- Needed: 2,000 a year, for the back of a left robotic hand. It protects the main circuit board, must come off for service, and takes knocks but no grip loads.
- Datum: wrist axis x = y = 0, z to the fingertips, back of the hand toward +y.
- Palm shell: meets it at y = 0.
- Wrist plate: face at z = 4.8, M2 countersunk hole at y = 14.4, its screw driven from the other face, where the arm's adapter is bolted on. Inside the wrist is a frame foot of 33.5 mm diameter, up to z = 11.3, with a notch for the cover, 7.6 mm wide and open outward from y = 11.6.
- Frame: plate inside the cover, y = 7.3 to 9.6. Its ears: outer faces at x = -41.35 and 40.65, 7 mm tall, backs at y = 9.8, tapped M2 from the sides at y = 7.6, z = 77.3.
- Main board: 54 wide, z 23 to 78, back face at y = 11.9; its leads leave at y = 13.4.
- Status window at z = 33.8: nose 10.3 × 3.3, flange 12.8 × 5.8 × 1.0, fitted from inside.
- Four knuckle brackets, 15.5 wide, backs at y = 7.3, pass the top edge. Their axes are at (x, z) = (-29.6, 122.5), (-9.1, 128.7), (10.9, 123.6), (30.4, 119.7), fanned -3.5, 0, 3 and 5°.
- Room: x ±50, y up to 22.5.

A domed skin that clears the board and its plugs, made 2,000 times, is a die casting. I use A380 with a 1.4 mm wall and draft toward the back; the crown stands at about y = 18.8. The ends of the side pads, of the half ring at the wrist and of its lug, and the window's slot and the land round it, would drag in the die if they ran straight along its pull, so they have 1° too. The pads also run into the crown at their backs, where a gap would lock the die's core. Over the half ring's depth of 18.25 mm, 1° slopes the wrist end by 0.32 mm, but the wrist plate needs a flat face. The ring and its lug are therefore cast with 0.6 mm of stock at the seam, of which 0.28 mm is left at the back, and milled flat at z = 4.8.

The side screws decide the detail. An M2 countersink is 1.25 mm deep and would leave 0.15 mm of a plain wall, so a pad thickens each side to 2.2 mm. As cast, these pads wouldn't match the frame's ears closely enough. They carry 0.3 mm of stock and are milled to 82.1 mm apart, which leaves 0.05 mm beside each ear. The screws then clamp without bending the cover.

A tapped lug in the half ring at the wrist takes the plate's screw. With the two side screws, that makes three to undo, but the hand must first come off its arm, whose adapter is in the way of the plate's screw.

The window needs a flat seat inside the curved crown, so a thickened land surrounds its 10.4 × 3.4 slot. The slot has that size at the seat and narrows outward by its draft, as the window's moulded nose does. Notches in the top edge let the brackets through. A U-shaped field on the outside is raised by 0.7 mm.

CAD program (FreeCAD, mm):

```python
"""Back cover."""

import math
import FreeCAD as App
import Part
from FreeCAD import Vector

DRAFT = 1.0  # degrees, on die-cast walls
CLEARANCE = {1.6: 1.8, 2: 2.2, 2.5: 2.7, 3: 3.4}
COUNTERSINK = {2: 4.7, 2.5: 5.8}
WALL = 1.4
PALM_BASE = 7.2
PALM_ROWS = [  # z, thumb side, little-finger side, front, height of the cover's side, crease x, crease y, crown y
    (PALM_BASE, -27.5, 27.0, 12.5, 7.0, 10.0, 14.8, 15.0),
    (9.7, -31.1, 32.0, 14.4, 8.4, 13.0, 16.4, 16.8),
    (13.3, -34.8, 37.0, 16.5, 9.8, 17.3, 17.4, 18.2),
    (18.3, -38.6, 40.5, 18.2, 11.0, 21.5, 17.8, 18.7),
    (25.4, -41.2, 42.1, 18.8, 12.0, 25.3, 17.9, 18.8),
    (41.0, -43.2, 43.4, 18.8, 12.8, 28.8, 17.9, 18.8),
    (62.0, -44.3, 43.4, 18.2, 12.6, 29.6, 17.8, 18.7),
    (85.0, -43.5, 43.0, 16.8, 10.8, 29.0, 16.7, 17.8),
    (103.5, -41.9, 42.4, 15.9, 8.2, 28.6, 14.4, 15.6),
    (121.0, -39.8, 41.7, 15.4, 5.4, 27.6, 11.4, 12.6),
]
PALM_LEVELS = (PALM_BASE, 8.4, 9.7, 11.3, 13.3, 15.6, 18.3, 21.5, 25.4, 32, 37, 41, 45, 51, 62, 73, 85, 95, 103.5, 112, 121)
ARCH = [(-48, 106.0), (-40.2, 109.7), (-27, 114.5), (-6.5, 117.9), (14.6, 115.1), (28.5, 110.2), (48, 101.6)]  # x, z of the top
ARCH_CHAMFER = 0.9
BOSS_R, BOSS_BORE_R, BOSS_FOOT, BOSS_TOP = 18.25, 16.9, 4.8, 17.5
BOSS_LUG_W, BOSS_LUG_H, BOSS_LUG_IN = 7.0, 5.0, 11.9  # tapped lug inside each half of the boss
BOSS_STOCK = 0.6  # on the boss's wrist end, at the seam; the draft leaves 0.28 of it at the back
PANEL = [(21.6, 123), (20.4, 90), (18.9, 67), (17.0, 46), (14.9, 34), (10.8, 24.4), (5.3, 19.2), (-0.3, 17.8),
         (-6.5, 19.5), (-11.7, 25.3), (-15.9, 36), (-18.2, 50), (-19.2, 71), (-19.3, 98), (-19.3, 123)]  # x, z of the raised U
PANEL_RISE, PANEL_BEVEL = 0.7, 1.6
WINDOW_Z, WINDOW_W, WINDOW_H, WINDOW_FLANGE = 33.8, 10.4, 3.4, 1.2
SIDE_SCREW_Y, SIDE_SCREW_Z, SIDE_PAD = 7.6, 77.3, 2.2
WRIST_CIRCLE = 28.8  # diameter of the wrist plate's screw circle, on which the lug's M2 screw lies
FRAME_Y, FRAME_T = 7.3, 2.3
EAR_H = 7.0
EAR_STOCK = 0.3
KNUCKLE_Y = 0.3
FINGERS = {  # x and z of the base pin, fan, range of the base joint, speed
    "index": (-29.6, 122.5, -3.5, 72.3, 213),
    "middle": (-9.1, 128.7, 0.0, 72.9, 208),
    "ring": (10.9, 123.6, 3.0, 73.1, 202),
    "little": (30.4, 119.7, 5.0, 72.6, 201),
}
FINGER_W = 15.5
FINGER_BACK = 7.0
KNUCKLE = {name: App.Placement(Vector(x, KNUCKLE_Y, z), App.Rotation(Vector(0, 1, 0), fan)) for name, (x, z, fan, *_) in FINGERS.items()}


def lean(depth, degrees=DRAFT):
    return depth * math.tan(math.radians(degrees))


def outline(points):
    """A face through corners (a, b), or (a, b, radius) where they are rounded."""
    corners, ends = [Vector(p[0], p[1], 0) for p in points], []
    for k, p in enumerate(points):
        here = corners[k]
        if len(p) < 3 or not p[2]:
            ends.append((here,))
            continue
        a, b = (corners[k - 1] - here).normalize(), (corners[(k + 1) % len(points)] - here).normalize()
        half = a.getAngle(b) / 2
        reach = p[2] / math.tan(half)
        ends.append((here + a * reach, here + (a + b).normalize() * (p[2] / math.sin(half) - p[2]), here + b * reach))
    edges = []
    for this, after in zip(ends, ends[1:] + ends[:1]):
        if len(this) == 3:
            edges.append(Part.Arc(*this).toShape())
        if (after[0] - this[-1]).Length > 1e-5:
            edges.append(Part.LineSegment(this[-1], after[0]).toShape())
    return Part.Face(Part.Wire(edges))


def both_sides(points):
    """Corners on the +x side, and their mirror image."""
    return [*points, *((-p[0], *p[1:]) for p in reversed(points))]


def prism(face, axis, start, end):
    """The face, whose axes are (y, z) or (x, y), drawn along "x" or "z"."""
    solid = face.translated(Vector(0, 0, start)).extrude(Vector(0, 0, end - start))
    if axis == "x":
        solid = solid.rotated(Vector(0, 0, 0), Vector(1, 1, 1), 120)
    return solid


def row_at(rows, x):
    """The row at x, on curves that pass through the rows and never overshoot them."""
    steps = [b[0] - a[0] for a, b in zip(rows, rows[1:])]
    rates = [[(v - u) / h for u, v in zip(a, b)] for a, b, h in zip(rows, rows[1:], steps)]
    slopes = [rates[0], *([2 * p * q / (p + q) if p * q > 0 else 0 for p, q in zip(a, b)] for a, b in zip(rates, rates[1:])), rates[-1]]
    k = min(max(sum(r[0] <= x for r in rows) - 1, 0), len(steps) - 1)
    t, h = (x - rows[k][0]) / steps[k], steps[k]
    return [(1 + 2 * t) * (1 - t) ** 2 * a + t * (1 - t) ** 2 * h * p + t * t * (3 - 2 * t) * b + t * t * (t - 1) * h * q
            for a, b, p, q in zip(rows[k], rows[k + 1], slopes[k], slopes[k + 1])]


def palm_row(z, inset=0.0):
    """The palm's sizes at z, so far under its skin."""
    row, low, high = row_at(PALM_ROWS, z), row_at(PALM_ROWS, z - 0.4), row_at(PALM_ROWS, z + 0.4)
    deep = [inset * math.hypot(1, (b - a) / 0.8) for a, b in zip(low, high)]
    return (z, row[1] + deep[1], row[2] - deep[2], row[3] - deep[3], row[4] - 0.6 * deep[4], row[5] - 0.25 * inset, row[6] - 1.05 * deep[6], row[7] - deep[7])


def back_y(x, z):
    """The y of the cover's crown."""
    *_, crease_x, crease_y, crown = palm_row(z)
    return crown - (crown - crease_y) * (x / crease_x) ** 2


def palm_skin(inset=0.0):
    """The solid palm behind the seam. With an inset it reaches 1 past the seam."""
    wires, past = [], -1 if inset else 0
    for level in PALM_LEVELS:
        z, x0, x1, _, wall_top, crease_x, crease_y, crown = palm_row(level + inset * max(0, 1 - (level - PALM_BASE) / 12), inset)
        off = lean(wall_top, 2 * DRAFT)
        tilt = App.Rotation(Vector(1, 0, 0), DRAFT * max(0, 1 - (level - PALM_BASE) / 8))  # the floor has draft too
        place = App.Placement(Vector(0, 0, z), tilt)
        corners = [(-crease_x, crease_y), (x0 + off, wall_top), (x0, past), (x1, past), (x1 - off, wall_top), (crease_x, crease_y)]
        corners = [place.multVec(Vector(x, y, 0)) for x, y in corners]
        back = Part.Arc(corners[-1], place.multVec(Vector(0, crown, 0)), corners[0]).toShape()
        wires.append(Part.Wire([*Part.makePolygon(corners).Edges, back]))
    return Part.makeLoft(wires, True, False, False, 8)


def above_arch(drop=0.0):
    """All that lies above the palm's arched top, which falls away from the seam."""
    wires = []
    for y in (-2, 24):
        points = [Vector(x, y, z - drop - lean(y, 1.5 * DRAFT)) for x, z in ARCH]
        arch = Part.BSplineCurve()
        arch.interpolate(points)
        a, b = points[0], points[-1]
        corners = [b, Vector(b.x, y, 130), Vector(a.x, y, 130), a]
        wires.append(Part.Wire([arch.toShape(), *Part.makePolygon(corners).Edges]))
    return Part.makeLoft(wires, True, True)


def palm_room():
    """The hollow of the cover, with that of the wrist boss."""
    boss = Part.makeCylinder(BOSS_BORE_R, BOSS_TOP - BOSS_FOOT + 1, Vector(0, 0, BOSS_FOOT - 1))
    return palm_skin(WALL).cut(above_arch(WALL)).fuse(boss)


def knuckle_notches():
    """Where the knuckle brackets pass the top wall; each widens toward the seam."""
    w = FINGER_W / 2 + 0.2
    plan = outline(both_sides([(w + 0.25, -3), (w + 0.05, FINGER_BACK + 0.3, 3.4)]))
    return [prism(plan, "z", -17.5, -3).transformed(place.toMatrix()) for place in KNUCKLE.values()]


def boss_ends(top):
    """All between the boss's wrist end, as cast, and that height; both ends rise from the seam, for draft."""
    low, rise = BOSS_FOOT - BOSS_STOCK, lean(20)
    return prism(outline([(0, low), (20, low + rise), (20, top), (0, top - rise)]), "x", -20, 20)


def boss_lug():
    """The tapped lug by which the wrist plate holds a half of the boss"""
    w = BOSS_LUG_W / 2
    plan = outline(both_sides([(w, BOSS_LUG_IN, 1.0), (w + 0.2, BOSS_BORE_R + 0.4)]))
    return prism(plan, "z", BOSS_FOOT - 1, BOSS_FOOT + BOSS_LUG_H + 1).common(boss_ends(BOSS_FOOT + BOSS_LUG_H))


def half_boss():
    return boss_ends(BOSS_TOP + 2.5).common(Part.makeCylinder(BOSS_R, BOSS_TOP - BOSS_FOOT + 4.5, Vector(0, 0, BOSS_FOOT - 1)))


def arch_edges(shape):
    top = max(shape.Faces, key=lambda f: f.CenterOfMass.z)
    return [edge for edge in top.Edges if abs(edge.CenterOfMass.y) > 0.5]


def lug_hole():
    return Part.makeCylinder(2 / 2, BOSS_LUG_H + 0.4, Vector(0, WRIST_CIRCLE / 2, BOSS_FOOT - 0.4))


def raised_panel():
    """The U-shaped field on the cover, with its bevel."""
    curve = Part.BSplineCurve()
    curve.interpolate([Vector(x, z, 0) for x, z in PANEL])
    edge = curve.toShape()
    knots = curve.getKnots()  # one at each point of the panel
    marks = [0.0, *(curve.length(knots[0], u) for u in knots[1:])]
    marks = sorted([*marks, *((a + b) / 2 for a, b in zip(marks, marks[1:]))])
    params = [curve.parameterAtDistance(mark, knots[0]) for mark in marks]
    wires = []
    for inward, height in ((-0.5, None), (-0.5, -0.25), (PANEL_BEVEL + 0.5, PANEL_RISE + 0.25), (PANEL_BEVEL + 0.5, None)):
        flat = [edge.valueAt(u) + edge.tangentAt(u).cross(Vector(0, 0, 1)) * inward for u in params]
        points = [Vector(p.x, (5 if inward < 0 else 25) if height is None else back_y(p.x, p.y) + height, p.y) for p in flat]
        side = Part.BSplineCurve()
        side.interpolate(Points=points, Parameters=marks)
        wires.append(Part.Wire([side.toShape(), Part.LineSegment(points[-1], points[0]).toShape()]))
    return Part.makeLoft(wires, True, True).common(palm_skin().translated(Vector(0, PANEL_RISE, 0)))


def side_wall_x(which, y=SIDE_SCREW_Y):
    """The x of the cover's side at its screw: 1 the thumb's side, 2 the other."""
    return palm_row(SIDE_SCREW_Z)[which] - lean(y, 2 * DRAFT) * (2 * which - 3)


def pad_face_x(which):
    """The x of the milled pad behind that screw."""
    return round(side_wall_x(which), 1) - (2 * which - 3) * SIDE_PAD


PAD_FACE_Y = FRAME_Y + FRAME_T + 0.5  # the pads are milled as far as this y


WINDOW_SEAT = back_y(0, WINDOW_Z) - WALL - 0.4


def window_slot(width, height, y):
    """The outline of a slot around the window's centre, at that y."""
    r, c = height / 2, (width - height) / 2
    a, b = Vector(-c, y, WINDOW_Z - r), Vector(c, y, WINDOW_Z - r)
    d, e = Vector(c, y, WINDOW_Z + r), Vector(-c, y, WINDOW_Z + r)
    return Part.Wire([
        Part.LineSegment(a, b).toShape(),
        Part.Arc(b, Vector(c + r, y, WINDOW_Z), d).toShape(),
        Part.LineSegment(d, e).toShape(),
        Part.Arc(e, Vector(-c - r, y, WINDOW_Z), a).toShape(),
    ])


def cast_back_cover():
    cover = palm_skin().cut(above_arch())
    cover = cover.makeChamfer(ARCH_CHAMFER, arch_edges(cover))
    cover = cover.fuse(raised_panel().cut(above_arch(ARCH_CHAMFER + 0.1)))
    cover = cover.fuse(half_boss())
    for room in (palm_room(), *knuckle_notches()):
        cover = cover.cut(room)
    cover = cover.fuse(boss_lug())
    for which, s in ((1, -1), (2, 1)):  # pads behind the countersinks; their backs run into the crown's slope
        top = palm_row(SIDE_SCREW_Z)[4] - 0.5
        plan = outline([(side_wall_x(which, y) - s * d, y) for y, d in ((2, 0.7), (2, SIDE_PAD + EAR_STOCK), (top + 0.7, SIDE_PAD + EAR_STOCK), (top, 0.7))])
        ends = outline([(y, SIDE_SCREW_Z + e * (EAR_H / 2 + lean(y - 2))) for y, e in ((0, -1), (14, -1), (14, 1), (0, 1))])  # with draft
        cover = cover.fuse(prism(plan, "z", SIDE_SCREW_Z - EAR_H, SIDE_SCREW_Z + EAR_H).common(prism(ends, "x", -50, 50)))
    # flat seat for the window
    w, h = WINDOW_W + 2 * WINDOW_FLANGE + 1, WINDOW_H + 2 * WINDOW_FLANGE + 1
    seat = Part.makeLoft([window_slot(w, h, WINDOW_SEAT), window_slot(w + 2 * lean(1), h + 2 * lean(1), WINDOW_SEAT + 1)], True, True)
    cover = cover.fuse(seat)
    # its slot, which has its full size at the seat and narrows outward
    slot = Part.makeLoft([window_slot(WINDOW_W + 2 * lean(-y), WINDOW_H + 2 * lean(-y), WINDOW_SEAT + y) for y in (-1, 4)], True, True)
    return cover.cut(slot).removeSplitter()


def side_hole(which, s):
    """The clearance hole and countersink of a side screw."""
    r, mouth = CLEARANCE[2] / 2, COUNTERSINK[2] / 2
    at, along = Vector(side_wall_x(which), SIDE_SCREW_Y, SIDE_SCREW_Z), Vector(-s, 0, 0)
    sink = mouth - r
    return Part.makeCylinder(mouth, 0.4, at - along * 0.4, along).multiFuse([
        Part.makeCone(mouth, r, sink, at, along),
        Part.makeCylinder(r, SIDE_PAD + 0.1 - sink, at + along * sink, along),
    ])


def back_cover_holes():
    return [lug_hole(), *(side_hole(which, s) for which, s in ((1, -1), (2, 1)))]


cover = cast_back_cover()
cover = cover.cut(Part.makeBox(pad_face_x(2) - pad_face_x(1), PAD_FACE_Y - 1, EAR_H + 2, Vector(pad_face_x(1), 1, SIDE_SCREW_Z - EAR_H / 2 - 1)))
cover = cover.cut(Part.makeBox(40, 21, 1, Vector(-20, -1, BOSS_FOOT - 1)))  # the wrist end, milled flat
for drill in back_cover_holes():
    cover = cover.cut(drill)

result = cover
Part.show(result)
```
